Inside a mower's wheel drive, this part holds the motor and the inner ends of three gear shafts. x counts outward from the unit's middle; y, z from the housing's front and foot.

- Motor: 36 mm can with a 37.5 mm ring round it from x 54.5 inward, face at x 70.5, axis (29.1, 35.3), collar 13 x 3.5, two M3 holes 25 apart along y. It enters from behind.
- Flange bushes, by outside diameter, axis and flange face: 12 at (63, 91), x 61.7; 10 at (63, 45.5), x 63.8; 8 at (28.2, 61.7), x 74.3.
- The cover's four pegs, 6.5 at the tip, end at x 87: (14, 98), (99.5, 68), (102.5, 31), (13, 17.5). 2.9 mm screws go into them.
- Keep clear of gears on those three bush axes, in order: radius 33.7 from x 67.5; 34.1 from x 83, with a pinion of 13.8 before it from x 64.5; 23.2 from x 75.

Stay inside the housing: y 4 to 112, but above z 55 the back wall leans in, to y 97.7 at z 105. The floor is at z 3.9 in front, 3 at y 57 and 15.4 at y 112. Screw bosses 10 across fill its two corners, at (4.6, 5.5) and (110.4, 16.7). Behind, wires and their combs reach out to x 52.4. The 12 mm bush takes 210 N. Damp, and warm from the motor. 25,000 a year.

The job is to keep four axes in place relative to the cover, with 210 N on one of them. I mould it in glass-filled PBT, which holds its size in damp air.

A 2 mm plate with a 4.5 mm rim and ribs behind carries everything. The motor sits in a cup and is centred by its collar in a 13.15 mm hole. Bosses bring the two gear bushes to their own heights.

Four hollow columns reach out to the cover's pegs. Two opposite sockets fit with 0.05 mm of play and locate the part. One of them is a slot, 0.4 mm longer toward the other, so moulding scatter in their distance can't jam it. The other two sockets are 0.4 mm loose.

Columns this tall would let the plate rack sideways, so 2 mm webs join each to the next. They stop at x 66, 73 and 81.5, which leaves 1.5 to 2 mm to the gears' faces.

The model, in build123d:

```python
"""Right carrier."""

import functools
import math
from build123d import *

LEAD_IN = 0.4
SLACK = 0.1
PARTING = 57
KNEE_Z = 55
DRAFT = 1
CORE_DRAFT = 0.55
MOTOR_PINION = dict(module=0.6, teeth=12, shift=0.35, backlash=0.04)
FIRST_WHEEL = dict(module=0.6, teeth=76, shift=-0.35, backlash=0.1)
FIRST_PINION = dict(module=0.8, teeth=12, shift=0.35, backlash=0.04)
SECOND_WHEEL = dict(module=0.8, teeth=84, shift=-0.35, backlash=0.12)
SECOND_PINION = dict(module=1, teeth=25, shift=0.3, backlash=0.06)
OUTPUT_GEAR = dict(module=1, teeth=66, shift=-0.3, backlash=0.06)


def slope(degrees):
    return math.tan(math.radians(degrees))


def polar(radius, degrees, centre=(0, 0)):
    return centre[0] + radius * math.cos(math.radians(degrees)), centre[1] + radius * math.sin(math.radians(degrees))


def centres(pinion, wheel):
    return pinion["module"] * (pinion["teeth"] + wheel["teeth"]) / 2


AXLE = (63, 91)  # y, z of the wheel shafts
TO_SECOND, TO_FIRST, TO_MOTOR = -90, 155, -88  # the way from each axis to the next, from +y toward +z
SECOND = polar(centres(SECOND_PINION, OUTPUT_GEAR), TO_SECOND, AXLE)
FIRST = polar(centres(FIRST_PINION, SECOND_WHEEL), TO_FIRST, SECOND)
MESH_ROOM, COLLAR_PLAY = 0.05, 0.15  # the motor stands a little off its wheel, and floats in a moulded hole
MOTOR = polar(centres(MOTOR_PINION, FIRST_WHEEL) + MESH_ROOM, TO_MOTOR, FIRST)
MOTOR_X = 70.5
COLLAR_D = 13
SPINDLE_OUT = 12
MOTOR_HOLES = 25
PINION_LONG = 8
PINION_X = MOTOR_X + SPINDLE_OUT - PINION_LONG  # inner end of the motor pinion and of the first gear
SECOND_X = 64
FIRST_JOURNAL = 4
SECOND_JOURNAL = 6
JOURNAL_LONG = 6
BUSH_WALL, BUSH_FLANGE = 2, 2  # ISO 2795 flange bushes; the flange is as wide as it is thick
BUSH_PRESS = 0.08
END_PLAY = 0.2
JOURNAL_D = 8
JOURNAL_TO = 62.5
SHAFT_PLAY = 0.8
COVER_DRAFT = 2
SEAT_WALL = 2.4
RIB = 1.5
COLUMNS = [(14, 98), (99.5, 68), (102.5, 31), (13, 17.5)]  # where the carrier stands on the cover
COLUMN_X, PEG_D, PEG_IN = 87, 6.5, 2.5  # PEG_D is at the tip
PEG_PLAY = (0.05, 0.4, 0.05, 0.4)  # two opposite pegs locate the carrier in sockets of their own taper
PEG_SLOT, SLOTTED = 0.4, 2  # one of those two sockets is a slot that points at the other
CARRIER_CLEAR = 3.2
CARRIER_WALL, CARRIER_RIM = 2, 4.5
BUSH_X = JOURNAL_TO - SHAFT_PLAY - BUSH_FLANGE  # underside of the bush's flange
FIRST_BUSH_X, SECOND_BUSH_X = (x - END_PLAY - BUSH_FLANGE for x in (PINION_X, SECOND_X))
CARRIER_X = BUSH_X - CARRIER_WALL  # back of the plate
CARRIER = [(4.6, 14.5, 3), (14.5, 4.6, 3), (PARTING, 3.8, 0), (99.5, 13.4, 3), (111.3, 27.5, 3), (111.3, KNEE_Z, 0),
           (104.5, 78, 6), (70, 105, 6), (4.6, 105, 6)]
CUP_BORE, CUP_FLOOR, COLUMN_D, COLUMN_BORE, COLUMN_FLOOR = 37, 2.5, 10.4, 7, 2.5
LOW_WEB_X, HIGH_WEB_X, WEB_ROOT_R = 66, 81.5, 0.5
WEB_TOPS = (LOW_WEB_X, HIGH_WEB_X, HIGH_WEB_X, MOTOR_X + CUP_FLOOR)


def moved_in(corners, inset):
    """The corners (u, v, radius) of an anticlockwise outline, with every edge moved in by inset."""
    points = [Vector(u, v) for u, v, _ in corners]
    moved = []
    for k, here in enumerate(points):
        a, b = (here - points[k - 1]).normalized(), (points[(k + 1) % len(points)] - here).normalized()
        spot = here + Vector(0, 0, 1).cross(a + b) * (inset / (1 + a.dot(b)))
        radius = corners[k][2] and max(corners[k][2] - math.copysign(1, a.cross(b).Z) * inset, 0)
        moved.append((spot.X, spot.Y, radius))
    return moved


def outline(plane, corners, inset=0):
    """A sketch on plane: the outline through corners, moved in by inset, with its corner radii."""
    corners = moved_in(corners, inset)
    with BuildSketch() as sketch:
        Polygon(*[c[:2] for c in corners], align=None)
        for u, v, radius in corners:
            if radius:
                fillet(sketch.vertices().sort_by_distance((u, v, 0))[0], radius)
    return plane * sketch.sketch.face()


def oblong(wide, high, radius):
    return [(u * wide / 2, v * high / 2, radius) for u, v in ((-1, -1), (1, -1), (1, 1), (-1, 1))]


def drafted(plane, corners, depth, angle, inset=0):
    """An outline on plane, extruded by depth and narrowing by the draft angle."""
    with BuildPart() as prism:
        extrude(outline(Plane.XY, corners, inset), depth, dir=(0, 0, 1))
        draft(prism.faces().filter_by(Plane.XY, reverse=True), Plane.XY, angle if depth > 0 else -angle)
    return plane * prism.part


def section(points):
    """Half a section (r, z) of a round piece, to revolve about z."""
    with BuildSketch(Plane.XZ) as sketch:
        Polygon(*points, align=None)
    return sketch.sketch


def pegs(plane, spots, d, depth, angle=CORE_DRAFT, lead_in=0):
    """Round bosses or cored holes on plane, d across at their root and narrowing by the draft angle."""
    r, lean = d / 2, slope(angle)
    root = [(r + lead_in, 0), (r - lead_in * lean, math.copysign(lead_in, depth))] if lead_in else [(r, 0)]
    with BuildPart() as peg:
        revolve(section([(0, 0), *root, (r - abs(depth) * lean, depth), (0, depth)]), Axis.Z)
    return [plane * Pos(*spot) * peg.part for spot in spots]


def ribs(plane, runs, thick, depth):
    """Drafted ribs on plane, each from one spot to another."""
    made = []
    for a, b in runs:
        run = Vector(b) - Vector(a)
        place = Location((Vector(a) + Vector(b)) / 2, (0, 0, math.degrees(math.atan2(run.Y, run.X))))
        made.append(drafted(Plane(plane.location * place), oblong(run.length, thick, 0), depth, DRAFT))
    return made


def bush_seat(journal):
    return journal + 2 * BUSH_WALL - BUSH_PRESS


def bush_boss(journal):
    return journal + 2 * (BUSH_WALL + SEAT_WALL)


def across(x):
    return Plane.YZ.offset(x)


GEAR_AXES = [(FIRST, FIRST_JOURNAL), (SECOND, SECOND_JOURNAL)]
SEAT_DEEP = JOURNAL_LONG - BUSH_FLANGE + LEAD_IN


def peg_size(from_tip):
    return PEG_D + 2 * from_tip * slope(CORE_DRAFT)


def slotted_socket(plane, wide):
    """The socket that lets the distance between the two locating pegs scatter, with its lead-in"""
    way = Vector(COLUMNS[0]) - Vector(COLUMNS[SLOTTED])
    with BuildPart() as socket:
        for size, depth, angle in ((wide, PEG_IN, CORE_DRAFT), (wide + 2 * LEAD_IN, 2 * LEAD_IN, 45)):
            with BuildSketch(plane), Locations(COLUMNS[SLOTTED]):
                SlotCenterToCenter(PEG_SLOT, size, rotation=math.degrees(math.atan2(way.Y, way.X)))
            extrude(amount=-depth, taper=angle)
    return socket.part


MOTOR_SCREWS = [polar(way * MOTOR_HOLES / 2, 0, MOTOR) for way in (-1, 1)]


@functools.cache
def make_right_carrier():
    """Holds the motor and the inner bushes of the gears and the shaft; x from the plate's back"""
    back, face = Plane.YZ, across(CARRIER_WALL)
    cup = MOTOR_X - CARRIER_X
    first_top, second_top = FIRST_BUSH_X - CARRIER_X, SECOND_BUSH_X - CARRIER_X
    seat = COLUMN_X - CARRIER_X
    runs = [(AXLE, SECOND), (AXLE, FIRST), (AXLE, COLUMNS[0]), (AXLE, COLUMNS[1]), (FIRST, COLUMNS[0]),
            (SECOND, COLUMNS[1]), (SECOND, COLUMNS[2]), (SECOND, FIRST)]
    with BuildPart() as carrier:
        add([drafted(back, CARRIER, CARRIER_WALL, COVER_DRAFT), drafted(back, CARRIER, -CARRIER_RIM, COVER_DRAFT)])
        add(drafted(across(-CARRIER_RIM), CARRIER, CARRIER_RIM, DRAFT, RIB + LEAD_IN), mode=Mode.SUBTRACT)
        add(ribs(back, runs, RIB, LEAD_IN - CARRIER_RIM))
        for spot, journal in [(AXLE, JOURNAL_D), *GEAR_AXES]:
            add(pegs(back, [spot], bush_boss(journal), -CARRIER_RIM, DRAFT))
        add(pegs(back, COLUMNS, COLUMN_D, -CARRIER_RIM, DRAFT))
        add(pegs(face, [MOTOR], CUP_BORE + 2 * CARRIER_WALL, cup + CUP_FLOOR - CARRIER_WALL, DRAFT))
        add(pegs(face, [FIRST], bush_boss(FIRST_JOURNAL), first_top - CARRIER_WALL, DRAFT))
        add(ribs(face, [(FIRST, MOTOR)], COLUMN_D, cup - CARRIER_WALL))
        add(pegs(face, [SECOND], bush_boss(SECOND_JOURNAL), second_top - CARRIER_WALL, DRAFT))
        add(pegs(face, COLUMNS, COLUMN_D, seat + PEG_IN - CARRIER_WALL))
        for here, there, top in zip(COLUMNS, COLUMNS[1:] + COLUMNS[:1], WEB_TOPS):
            add(ribs(face, [(here, there)], CARRIER_WALL, top - BUSH_X))
        plate = carrier.faces().filter_by(face).filter_by_position(Axis.X, CARRIER_WALL - SLACK, CARRIER_WALL + SLACK)
        brim = max(plate, key=lambda f: f.bounding_box().diagonal).outer_wire().edges()
        fillet([e for e in plate.edges() if e not in brim], WEB_ROOT_R)
        behind = across(-CARRIER_RIM)
        add(pegs(behind, [MOTOR], CUP_BORE + 2 * CARRIER_RIM * slope(DRAFT), CARRIER_RIM + cup, DRAFT), mode=Mode.SUBTRACT)
        add(pegs(behind, COLUMNS, COLUMN_BORE, CARRIER_RIM + seat - COLUMN_FLOOR), mode=Mode.SUBTRACT)
        for (spot, journal), top in zip(GEAR_AXES, (first_top, second_top)):
            add(pegs(behind, [spot], bush_seat(journal) + LEAD_IN, CARRIER_RIM + top - SEAT_DEEP), mode=Mode.SUBTRACT)
            add(pegs(across(top), [spot], bush_seat(journal), -SEAT_DEEP, 0, LEAD_IN), mode=Mode.SUBTRACT)
        add(pegs(across(first_top), [FIRST], bush_boss(FIRST_JOURNAL) + LEAD_IN, BUSH_FLANGE, -DRAFT), mode=Mode.SUBTRACT)
        add(pegs(across(cup), [MOTOR], COLLAR_D + COLLAR_PLAY, CUP_FLOOR, 0, LEAD_IN), mode=Mode.SUBTRACT)
        add(pegs(across(cup), MOTOR_SCREWS, CARRIER_CLEAR, CUP_FLOOR, 0), mode=Mode.SUBTRACT)
        add(pegs(face, [AXLE], bush_seat(JOURNAL_D), -CARRIER_WALL - CARRIER_RIM, 0, LEAD_IN), mode=Mode.SUBTRACT)
        for k, (spot, play) in enumerate(zip(COLUMNS, PEG_PLAY)):
            mouth, wide = across(seat + PEG_IN), peg_size(PEG_IN) + play
            add(slotted_socket(mouth, wide) if k == SLOTTED else pegs(mouth, [spot], wide, -PEG_IN, CORE_DRAFT, LEAD_IN), mode=Mode.SUBTRACT)
        add(pegs(across(seat), COLUMNS, CARRIER_CLEAR, -COLUMN_FLOOR, 0), mode=Mode.SUBTRACT)
    return carrier.part


result = make_right_carrier()
```
